- Lies between the wearer's upper back and the metal shoulder plate of a walking exoskeleton.
- The plate is 120 mm high. Its flat middle reaches 132 mm to each side; beyond, wings 38 mm long bend 30° towards the wearer, with an inside radius of 18 mm. The middle has no openings for air.
- Datum: the plate's centreline and lower edge.
- Four strap screws stand on the wearer's side at ±98 mm, heights 70 and 100. Their heads are Ø9.5 and 2.75 mm high. Further heads of the same size lie at ±25 mm, heights 20 and 100, and on the wings.
- The back may press with 590 N when both hips push hardest.
- Worn for an hour at a time over a shirt, so heat and sweat matter.
- 50 a year.

The wearer must feel neither the screws nor the plate's edges. I cut the pad from 20 mm cloth-faced foam. It is flat when cut and follows the 30° wings when it is glued on, so no shaped mould is needed.

Spread out it is about 345 × 130 mm with 25 mm corners. Its soft edge stands 5 mm past the metal at the top and at the bottom. A pad only as high as the plate, set 5 mm up to cover the top edge, would leave 5 mm of metal bare at the bottom, and a back that sinks into the foam might meet that edge. Over the foam that remains, not counting what lies over the air grooves, 590 N is about 17 kPa.

Four Ø16 holes clear the strap screws, whose heads then lie 17 mm below the face. The other heads are simply covered, and the foam gives over them. Two openings, 58 mm square with rounded corners, lie 40 mm either side of the spine. Alone they wouldn't air the back: the plate closes them behind, and foam all round. So each has two grooves in the glued face, 20 mm wide and 10 mm deep, one up to the top edge and one down to the bottom edge. Centred 45 mm from the spine, they clear the screw heads by 5 mm, and 10 mm of foam stays over them.

The model, in CadQuery:

```python
"""Shoulder pad."""

from math import cos, radians, sin, tan
import cadquery as cq

WING_ANGLE = 30
PAD_T = 20
PAD_HOLE = 16
SHOULDER_UP = (455, 575)
SHOULDER_HALF = 132
SHOULDER_WING = 38
SHOULDER_R = 18
YOKE_X = 98
YOKE_SCREWS = (525, 555)
GROOVE_X = 45
GROOVE_W = 20
GROOVE_DEPTH = 10


def span(pair):
    return pair[1] - pair[0]


def middle(pair):
    return (pair[0] + pair[1]) / 2


def pad_run(half, wing, r):
    """A pad that lies inside a plate with wings."""
    short = (2 * PAD_T - r) * tan(radians(WING_ANGLE / 2))
    return half - short, wing - short


SHOULDER_PAD_UP = (SHOULDER_UP[0] - 5, SHOULDER_UP[1] + 5)


def make_shoulder_pad():
    """Cloth-faced foam with two openings, and grooves in the glued face that air them. The strap screws' heads lie 17 below its face.

    Y is up from the wearer's hip axis, with the plate's lower edge at 455. Z is from the plate to the wearer.
    """
    half, wing = pad_run(SHOULDER_HALF, SHOULDER_WING, SHOULDER_R)
    up = middle(SHOULDER_PAD_UP)

    def bend(r, angle, along=0):
        """A point at radius r of the bend, moved along the wing."""
        a = radians(angle)
        return half + r * sin(a) + along * cos(a), 2 * PAD_T - r * cos(a) + along * sin(a)

    # one half, from the middle to the wing's tip
    pad = (
        cq.Workplane("XZ", origin=(0, SHOULDER_PAD_UP[0], 0))
        .moveTo(0, 0)
        .lineTo(half, 0)
        .threePointArc(bend(2 * PAD_T, WING_ANGLE / 2), bend(2 * PAD_T, WING_ANGLE))
        .lineTo(*bend(2 * PAD_T, WING_ANGLE, wing))
        .lineTo(*bend(PAD_T, WING_ANGLE, wing))
        .lineTo(*bend(PAD_T, WING_ANGLE))
        .threePointArc(bend(PAD_T, WING_ANGLE / 2), (half, PAD_T))
        .lineTo(0, PAD_T)
        .close()
        .extrude(-span(SHOULDER_PAD_UP))
        .faces(">X")
        .edges("not |Y")
        .fillet(25)
    )
    opening = (
        cq.Workplane(origin=(40, up, 0))
        .box(58, 58, PAD_T, centered=(True, True, False))
        .edges("|Z")
        .fillet(12)
    )
    holes = (
        cq.Workplane()
        .pushPoints([(YOKE_X, y) for y in YOKE_SCREWS])
        .circle(PAD_HOLE / 2)
        .extrude(PAD_T)
    )
    # from edge to edge, through the openings
    groove = cq.Workplane(origin=(GROOVE_X, up, 0)).box(
        GROOVE_W, span(SHOULDER_PAD_UP) + 2, 2 * GROOVE_DEPTH
    )
    return pad.cut(opening).cut(holes).cut(groove).mirror("YZ", union=True)


result = make_shoulder_pad()
```
